The vertical thruster of a small underwater vehicle passes through the top of its dry hull. Design the piece that closes the hole and holds the drive; 300 a year.

Heights are from the hull's axis.

- **Hull:** a 30 mm sealing bore with a lead-in cone from above, full bore from 41 down to 34.5, where the hull's top rib ends. Round it a flat at 44.2, only 17 mm wide but 50 mm long fore and aft. M3 threads lie 20 mm fore and aft of the hole.
- **Motor adapter, from below:** a 15 mm nose up to 43, with two opposite pockets at 33 for M3 set screws.
- **Bearing:** 13 × 5 mm, 43 to 48, on a 4 mm shaft. A 7 mm clip turns with the shaft right above it, up to 48.6.
- **Seal cartridge, from above:** 16 mm, seated at 50, with 6 mm of seat.

The drive is built on the bench and lowered in from outside. Water presses with 1.5 MPa and flows past the upper part, so keep that slim.

Everything below the flange must drop through a 30 mm hole, so the mount is a 29.85 mm spigot with the bearing and motor nose inside it. I turn it from 6061-T6: spigot, nose bore and bearing seat in one chucking, so the shaft runs true.

Pressure pushes it in with 1.5 × 707 = 1.06 kN. A 3 mm flange carries that on the hull's flat, at about 5 MPa over the area that really touches. Two M3 screws only hold it down. The flange is 48 mm long; its sides are milled to 32 mm, because the flat is narrow and metal there would only stand in the water.

One O-ring sits at 38.5. The set-screw holes at 33 lie on its dry side and need no seal.

Above the flange the outside tapers from 30 to 21 mm at the top, which leaves 2.1 mm round the cartridge's lead-in. Hard anodising covers the sealing faces.

CAD program (OpenSCAD, mm):

```openscad
// Lift mount.

$fn = 180;

EDGE = 0.3;
LEAD_IN = 0.5;
GROOVE = [2.5, 1.6];  // 2 mm O-ring cord: width and depth of its room, 20% squeeze
COATED_SLIP = 0.15;  // a spigot's play in a sealing bore, of which their anodising takes 0.1
SEAL_LEAD = 1.2;
DECK_Z = 44.2;
// a 624 bearing takes thrust and water pressure
BEARING_D = 13;
BEARING_W = 5;
BEARING_AT = -7;
WEB_HOLE = 8;
CARTRIDGE_D = 16;
CARTRIDGE_Z = 50;
CARTRIDGE_SEAT = 6;
// the whole unit is lowered through the hull's top rib
LIFT_HOLE = 30;
LIFT_SEAL_Z = 38.5;
SKIRT_Z = 30;
NECK_D = 21;
LIFT_FLANGE_D = 48;
LIFT_FLANGE_W = 32;
LIFT_FLANGE_T = 3;
FLANGE_SCREW_R = 20;
ADAPTER_NOSE_D = 15;
LOCK_Z = 33;
eps = 0.01;

spigot = LIFT_HOLE - COATED_SLIP;
top = DECK_Z + LIFT_FLANGE_T;
step = CARTRIDGE_Z + BEARING_AT + 0.2;
web = CARTRIDGE_Z + BEARING_AT + BEARING_W;
neck_top = CARTRIDGE_Z + CARTRIDGE_SEAT;

module turned_body() {
    rotate_extrude()
        polygon([
            // neck, flange and spigot
            [NECK_D / 2, neck_top],
            [LIFT_HOLE / 2, top],
            [LIFT_FLANGE_D / 2 - EDGE, top],
            [LIFT_FLANGE_D / 2, top - EDGE],
            [LIFT_FLANGE_D / 2, DECK_Z + EDGE],
            [LIFT_FLANGE_D / 2 - EDGE, DECK_Z],
            [spigot / 2, DECK_Z],
            [spigot / 2, SKIRT_Z + LEAD_IN],
            [spigot / 2 - LEAD_IN, SKIRT_Z],
            // a bore that takes a motor mount's nose, the bearing and the cartridge, from its dry mouth outward
            [ADAPTER_NOSE_D / 2 + LEAD_IN, SKIRT_Z],
            [ADAPTER_NOSE_D / 2, SKIRT_Z + LEAD_IN],
            [ADAPTER_NOSE_D / 2, step],
            [BEARING_D / 2 + EDGE, step],
            [BEARING_D / 2, step + EDGE],
            [BEARING_D / 2, web],
            [WEB_HOLE / 2, web],
            [WEB_HOLE / 2, CARTRIDGE_Z],
            [CARTRIDGE_D / 2, CARTRIDGE_Z],
            [CARTRIDGE_D / 2, neck_top - SEAL_LEAD],
            [CARTRIDGE_D / 2 + 0.4, neck_top]
        ]);
}

// The groove in a spigot whose O-ring seals in this bore.
module seal_groove(bore, z) {
    rotate_extrude()
        translate([bore / 2 - GROOVE[1], z - GROOVE[0] / 2])
            square([GROOVE[1] + 0.5, GROOVE[0]]);
}

difference() {
    turned_body();
    seal_groove(LIFT_HOLE, LIFT_SEAL_Z);

    for (side = [-1, 1]) {
        // flat side of the flange
        translate([0, side * (LIFT_FLANGE_W + LIFT_FLANGE_D) / 2, DECK_Z + LIFT_FLANGE_T / 2])
            cube([LIFT_FLANGE_D, LIFT_FLANGE_D, LIFT_FLANGE_T + 2 * eps], center = true);

        // flange screw
        translate([side * FLANGE_SCREW_R, 0, DECK_Z - eps])
            cylinder(d = 3.4, h = LIFT_FLANGE_T + 2 * eps);
    }

    // lock holes, through both walls of the skirt
    translate([0, 0, LOCK_Z])
        rotate([90, 0, 0])
            cylinder(d = 3, h = 2 * LIFT_HOLE, center = true);
}
```
